Under the longer handle of a pocket tool, a nail file swings out through 180° on a 3.1 mm pin, and its end also turns small screws with a nominal 0.5 mm slot. Taking the pin as origin and x toward the handle's tail, it has 1.25 mm of depth at the pin between a washer and a plastic boss, with the plastic cover 0.28 mm further out, and a rib at y = −0.18 on which it can rest when shut. A sprung finger bears toward −y on the heel with its inner face 3.36 mm from the axis, and ends at x = −2.2, y = 3.3 to 4.1, to serve as the open stop. Expect 10,000 swings, wet hands, and 200,000 pieces a year.

A file and a driver both want hardness, so I use 1.21 mm 420 stainless, hardened to 54 HRC. It is 4.9 mm wide, and its long edge at y = −0.2 comes to rest on the rib.

The teeth are a double cut: two rows of 54 grooves, at 0.5 mm pitch and 0.1 mm deep, crossing at 25° either way. At this volume a closed die pays, and it coins them in one stroke while the steel is soft. They face the cover, where the 0.3 mm gap keeps them from rubbing.

Beyond the teeth the file narrows to a tip 2.4 mm wide. A 10° bevel on one face, about 4 mm long, brings it to 0.5 mm for the screw slot.

The heel has two flats at 3.23 mm and a crown at 3.84 mm, so the finger snaps it shut and open. A shoulder on the spine stops against the finger's end. A 1.5 mm slot is for the nail.

The model, in FreeCAD:

```python
"""File."""

from math import acos, cos, degrees, radians, sin, tan

import FreeCAD as App
import Part
from FreeCAD import Vector

SHEET = 0.76
FILE_T = 1.21
PLAY = 0.02
TOOL_SWING = 180
POST_HOLE = 3.175


def turned(x, y, angle):
    return x * cos(radians(angle)) - y * sin(radians(angle)), x * sin(radians(angle)) + y * cos(radians(angle))


def cam(crown, first, last):
    """A round of radius crown between two flats (distance, the angle that it faces)."""
    corners, ends = [], []
    for (flat, facing), way in ((first, 1), (last, -1)):
        lead = acos((flat - CAM_R) / (crown - CAM_R)) + radians(2)
        corners.append((*turned(flat, way * (crown - flat * cos(lead)) / sin(lead), facing), CAM_R))
        ends.append(facing + way * degrees(lead))
    return [corners[0], (*turned(crown / cos(radians(ends[1] - ends[0]) / 2), 0, sum(ends) / 2), crown), corners[1]]


CAM_R = 0.6
LONG_FLANGE = 4.3
FINGER_TIP = -2.2
HEEL_FLAT, HEEL_CROWN, HEEL_SPINE = -0.31, 0.3, -4.75  # flats and crown are taken from the inner face, 3.54 from the axis, of the handle's flange, which runs out into the finger


def tool_heel(flange):
    """Shut and open, the finger bears on the outer corner of a flat, and so holds the tool against its stop."""
    flat, stop = flange - SHEET + HEEL_FLAT, PLAY - FINGER_TIP
    return [(3.5, flat - 0.3, 2), *cam(flange - SHEET + HEEL_CROWN, (flat, 88), (flat, 94 + TOOL_SWING)), (stop, 0.15 - flat, 0.2), (stop, HEEL_SPINE, 0.2)]


FILE_EDGE, FILE_SPINE, FILE_TAPER, FILE_TIP = -0.2, -5.1, 41, 46
FILE = [*tool_heel(LONG_FLANGE), (12, FILE_SPINE, 20), (FILE_TAPER, FILE_SPINE, 5), (FILE_TIP, -3.9, 0.3), (FILE_TIP, -1.5, 0.3), (FILE_TAPER, FILE_EDGE, 5), (9.5, FILE_EDGE, 5)]
FILE_NICK = ((19, -2.7), (25.5, -2.7), 1.5)
DRIVER_T, DRIVER_ANGLE = 0.5, 10  # for screw slots 0.5 wide
TEETH_FROM, TEETH, TOOTH_PITCH, TOOTH_W, TOOTH_DEPTH, TOOTH_ANGLE = 13, 54, 0.5, 0.24, 0.1, 25  # two crossing rows of coined grooves


def outline(corners):
    """A closed wire through corners (x, y, radius), each one rounded."""
    points = [Vector(x, y, 0) for x, y, _ in corners]
    arcs = []
    for i, (_, _, r) in enumerate(corners):
        corner = points[i]
        back = (points[i - 1] - corner).normalize()
        ahead = (points[(i + 1) % len(points)] - corner).normalize()
        half = back.getAngle(ahead) / 2
        inward = (back + ahead).normalize()
        arcs.append((corner + back * (r / tan(half)), corner + inward * (r / sin(half) - r), corner + ahead * (r / tan(half))))

    edges = []
    for i, (start, middle, end) in enumerate(arcs):
        edges.append(Part.LineSegment(arcs[i - 1][2], start).toShape())
        edges.append(Part.Arc(start, middle, end).toShape())
    return Part.Wire(edges)


def file_grooves(way):
    """One row of the file's double cut."""
    middle = (FILE_EDGE + FILE_SPINE) / 2
    reach = FILE_EDGE - middle + 1
    profile = Part.makePolygon([
        Vector(-TOOTH_W / 2, reach, 0),
        Vector(TOOTH_W / 2, reach, 0),
        Vector(0, reach, TOOTH_DEPTH),
        Vector(-TOOTH_W / 2, reach, 0),
    ])
    groove = Part.Face(profile).extrude(Vector(0, -2 * reach, 0))
    groove = groove.rotated(Vector(0, 0, 0), Vector(0, 0, 1), way * TOOTH_ANGLE)
    return [groove.translated(Vector(TEETH_FROM + k * TOOTH_PITCH, middle, 0)) for k in range(TEETH)]


(nick_from, nick_y), (nick_to, _), nick_w = FILE_NICK
nick_r = nick_w / 2
nick = Part.Wire([
    Part.LineSegment(Vector(nick_from, nick_y - nick_r, 0), Vector(nick_to, nick_y - nick_r, 0)).toShape(),
    Part.Arc(Vector(nick_to, nick_y - nick_r, 0), Vector(nick_to + nick_r, nick_y, 0), Vector(nick_to, nick_y + nick_r, 0)).toShape(),
    Part.LineSegment(Vector(nick_to, nick_y + nick_r, 0), Vector(nick_from, nick_y + nick_r, 0)).toShape(),
    Part.Arc(Vector(nick_from, nick_y + nick_r, 0), Vector(nick_from - nick_r, nick_y, 0), Vector(nick_from, nick_y - nick_r, 0)).toShape(),
])
file = Part.Face(outline(FILE)).extrude(Vector(0, 0, FILE_T))
file = file.cut(Part.makeCylinder(POST_HOLE / 2, FILE_T))
file = file.cut(Part.Face(nick).extrude(Vector(0, 0, FILE_T)))

# the screwdriver's bevel, on the underside of the tip
slope = tan(radians(DRIVER_ANGLE))
bevel_z = FILE_T - DRIVER_T
bevel = Part.Face(Part.makePolygon([
    Vector(FILE_TIP - 5, 0, bevel_z - 5 * slope),
    Vector(FILE_TIP + 1, 0, bevel_z - 5 * slope),
    Vector(FILE_TIP + 1, 0, bevel_z + slope),
    Vector(FILE_TIP - 5, 0, bevel_z - 5 * slope),
])).extrude(Vector(0, FILE_SPINE - 1, 0))
file = file.cut(bevel)

for way in (1, -1):
    file = file.cut(file_grooves(way))

result = file
Part.show(result)
```
